An obstacle radar must look forward over the camera in a drone's nose. Design its support. Datum: the deck's top, the centreline, and the line through the deck's two M3 fixing holes, which are 98 mm apart.

- Radar: 70 g, 64 mm wide, 48 mm high; two M3 threads in its back, 44 mm apart, to stand 80 mm above the deck.
- Camera: 60 mm wide and 32 mm high, from 14 mm behind the line to 19 mm ahead of it; its front, beyond that, is 90 mm wide and 36 mm high.
- Two deck ribs run fore and aft, up to 25 mm high, reaching 41.4 mm from the centreline with their root radii.
- A cross rib, 26 mm high, ends 20.8 mm behind the line.
- The cover's inside is 115 mm above the deck.
- The deck is plastic and hangs on the frame's aluminium cross beam. The beam's top, 47 mm above the deck, has two free 6 mm holes, 56 mm apart and 84 mm behind the line; the tank begins 6 mm behind them.
- 3 g in a hard landing; rotor vibration, from two-bladed rotors at 2650 rpm in a full hover and 3540 rpm at full thrust.
- 500 a year.

A 70 g radar needs little strength, but the support has to step over a camera and two ribs. It is drawn as one sheet: 1.9 mm aluminium 5052-H32, which bends without cracking, laser-cut and folded along three lines.

The upright is 110 mm wide and 96 mm high. Its back stands 20 mm behind the fixing line, just ahead of the cross rib. An opening 84 mm wide and 42 mm high leaves two legs, which clear the ribs' roots by 0.6 mm each side and pass well outside the camera. Each leg ends in a foot 13 mm wide and 28 mm long, with a 3.4 mm hole.

In a 3 g landing the radar pushes with 2.1 N, 80 mm up. Even on legs and feet alone, that would bend the feet to only about 14 MPa at their holes.

Rotor vibration asks for more. Legs and feet alone would give 0.11 to 0.20 mm per newton at the radar and carry 96 g, plate included, so the radar would ring at about 35 to 47 Hz. The rotors turn at 44 Hz in a full hover, and would shake the radar hard. Thicker sheet alone is no cure: at 5 mm it would ring at about 125 Hz on a stiff deck, and the plastic deck's give would bring that down among the 88 to 118 Hz at which the blades pass between full hover and full thrust.

So the sheet has its own stay: a tongue 68 mm wide, cut from the upright and from the waste between the legs. It folds back 12 mm under the radar's screws, slopes down behind the upright and ends flat over the cross beam's free holes, where two M4 screws in rivet nuts hold it. Its 5 mm holes take up the folds' errors, and its end keeps 1.5 mm from the tank. The tongue is folded before the feet, on tools no wider than itself. Whatever stands on the deck beneath it goes in before the bracket.

The radar can then only nod about the tongue's fold. Stay, legs and upright hold it there with about 100 N m per radian, and radar and sheet have an inertia of about 30 kg mm² about the fold: √(100 / 0.00003) / 2π = 290 Hz. The feet's own give lowers that to about 220 Hz on a stiff deck, clear of the rotors' 59 Hz and their blades' 118 Hz at full thrust. The deck may still bounce under it, so tap the first one in place, from the front, the side and above, and measure its notes: all must lie well above 118 Hz.

Two more 3.4 mm holes take the radar. The upper corners are cut back to its 64 mm width.

CAD program (build123d, mm):

```python
"""Radar bracket. x across, y forward from the upright's back, z up from the deck's top."""

from build123d import *

UP = Vector(0, 0, 1)
EAST, NORTH = Vector(1, 0, 0), Vector(0, 1, 0)
FOOTED = (Align.CENTER, Align.CENTER, Align.MIN)


def mirrored(half):
    """The points at +x and their twins at -x."""
    return [(s * x, y) for s in (1, -1) for x, y in half]


def outline(points, plane=Plane.XY):
    """A polygon's face; a third number rounds that corner."""
    with BuildSketch() as sketch:
        with BuildLine():
            Polyline(*(p[:2] for p in points), close=True)
        make_face()
        for p in points:
            if len(p) > 2:
                fillet(sketch.vertices().sort_by_distance((*p[:2], 0))[0], p[2])
    return plane * sketch.face()


def pad(face, way, mode=Mode.ADD):
    """Extrudes a face along a vector."""
    extrude(face, amount=Vector(way).length, dir=Vector(way).normalized(), mode=mode)


def block(xs, ys, zs, mode=Mode.ADD):
    with Locations((min(xs), min(ys), min(zs))):
        Box(*(max(v) - min(v) for v in (xs, ys, zs)), align=Align.MIN, mode=mode)


def rod(at, along, d, length, mode=Mode.ADD, end_d=None):
    """A cylinder, or a cone if end_d is given."""
    with Locations(Plane(at, z_dir=along)):
        if end_d is None:
            Cylinder(d / 2, length, align=FOOTED, mode=mode)
        else:
            Cone(d / 2, end_d / 2, length, align=FOOTED, mode=mode)


def bore(at, along, d, length, end_d=None):
    rod(at, along, d, length, Mode.SUBTRACT, end_d)


BRACKET_SCREWS = mirrored([(49, 366)])
BRACKET_T, BRACKET_HALF, BRACKET_FOOT, BRACKET_HIGH, BRACKET_BEND = 1.9, 55, 28, 96, 2
BRACKET_GAP, BRACKET_SLOPE = (42, 42), (32, 56)  # half width and height of its opening; where its corners are cut off
BRACKET_Y = 346  # the upright's back, measured from the drone's middle like the fixing holes' 366
RADAR_SCREWS = [(x, 80) for x in (22, -22)]
STAY_WINDOW = (36, 70)  # half width and top of the window that the stay is folded out of
STAY_HALF, STAY_FOOT, STAY_KNEE, STAY_END = 34, 48.4, -56, -68.5  # half width; underside, just over the rivet nuts' heads; where its slope ends; its end
STAY_SCREWS = mirrored([(28, -64)])  # in the cross beam

t, r = BRACKET_T, BRACKET_BEND
with BuildPart() as part:
    pad(outline([(BRACKET_FOOT, 0), (0, 0, r + t), (0, BRACKET_HIGH), (t, BRACKET_HIGH), (t, t, r), (BRACKET_FOOT, t)], Plane.YZ.offset(-BRACKET_HALF)), EAST * 2 * BRACKET_HALF)
    block((-BRACKET_GAP[0], BRACKET_GAP[0]), (-1, BRACKET_FOOT), (0, BRACKET_GAP[1]), Mode.SUBTRACT)  # it straddles the camera
    block((-STAY_WINDOW[0], STAY_WINDOW[0]), (-1, BRACKET_FOOT), (0, STAY_WINDOW[1]), Mode.SUBTRACT)
    fold = STAY_FOOT + t - STAY_KNEE * 7 / 24  # the stay rises 7 in 24; at that slope its lower corners lie t / 7 and 0.75 t from the upper ones
    stay = [(STAY_END, STAY_FOOT), (STAY_KNEE + t / 7, STAY_FOOT, r + t), (t, fold - 0.75 * t, r + t), (t, STAY_WINDOW[1]),
            (0, STAY_WINDOW[1]), (0, fold, r), (STAY_KNEE, STAY_FOOT + t, r), (STAY_END, STAY_FOOT + t)]
    pad(outline(stay, Plane.YZ.offset(-STAY_HALF)), EAST * 2 * STAY_HALF)  # it keeps the radar from ringing with the rotors
    for s in (1, -1):
        pad(outline([(s * BRACKET_HALF, BRACKET_SLOPE[1]), (s * BRACKET_HALF, BRACKET_HIGH), (s * BRACKET_SLOPE[0], BRACKET_HIGH)], Plane.XZ.offset(1)), NORTH * 5, Mode.SUBTRACT)
    for x, y in BRACKET_SCREWS:
        bore((x, y - BRACKET_Y, 0), UP, 3.4, t)
    for x, z in RADAR_SCREWS:
        bore((x, 0, z), NORTH, 3.4, t)
    for x, y in STAY_SCREWS:
        bore((x, y, STAY_FOOT), UP, 5, t)

result = part.part
```
